- Plugs an access hole in the side of a microscope's arm. Behind the hole sits an adjusting screw for the aperture iris.
- The hole is 8 mm across, in a painted aluminium panel 2 mm thick. A second one lies 30 mm away, centre to centre.
- Behind the panel the hole widens to 10 mm. The first 15 mm behind the panel's outer face are free.
- It must come out and go back by hand, without tools, each time the iris is centred, and must not scratch the paint.
- No load but the pull of the fingers.
- It keeps dust out and stray light in, and is wiped with alcohol in a clean room.
- Needed: 1,200 a year.

A plug that is pulled by hand and spares the paint should be soft, so it is moulded in TPE. The elastic material also lets the bead behind the panel be stripped off the mould without slides.

The stem is 7.9 mm, an easy fit in the 8 mm hole. Just behind the 2 mm panel a bead of 8.8 mm springs out, 0.4 mm over the hole's edge all round, and still has room in the 10 mm bore. From there the stem tapers to 7.4 mm at its end, so it finds the hole by itself.

The stem is hollow. Its wall, about 1 mm thick beside the bead, can give way inward as the bead passes; a solid plug would have to be squeezed as a whole.

The head is 13.2 mm across and 3.5 mm thick, enough for fingertips. It is relieved underneath, so that only its rim lies on the panel and seals there.

The part in build123d (millimetres):

```python
"""Centring cap. Soft plug; its bead springs out behind the side panel."""

from build123d import *

PANEL_T = 2
PANEL_HOLE = 8


def outline(points):
    """A closed outline: (u, v) is a corner, (u, v, r) a rounded one, and (u, v, "arc") a point on an arc between its neighbours."""
    corner = lambda k: points[k % len(points)][:2]
    edges = [Edge.make_three_point_arc(corner(k - 1), corner(k), corner(k + 1)) if p[-1] == "arc" else Edge.make_line(corner(k), corner(k + 1))
             for k, p in enumerate(points) if points[(k + 1) % len(points)][-1] != "arc"]
    with BuildSketch() as sketch:
        add(Face(Wire(edges)))
        for u, v, r in (p for p in points if len(p) == 3 and p[2] not in ("arc", 0)):
            fillet(sketch.vertices().sort_by_distance((u, v, 0))[0], r)
    return sketch.sketch


def turned(profile, mode=Mode.ADD):
    """Revolves (r, z) points about z."""
    revolve(Plane.XZ * outline(profile), Axis.Z, mode=mode)


stem, bead = PANEL_HOLE / 2 - 0.05, PANEL_HOLE / 2 + 0.4
with BuildPart() as part:
    turned([(0, 1.7), (2.8, 1.7, 0.4), (2.9, -5), (3.7, -5), (bead, -PANEL_T - 0.8), (bead, -PANEL_T - 0.4), (stem, -PANEL_T), (stem, 1.7, 0.4), (5.2, 1.7, 0.4), (5.3, 0), (6.6, 0), (6.5, 3.5, 0.8), (0, 3.5)])

result = part.part
```
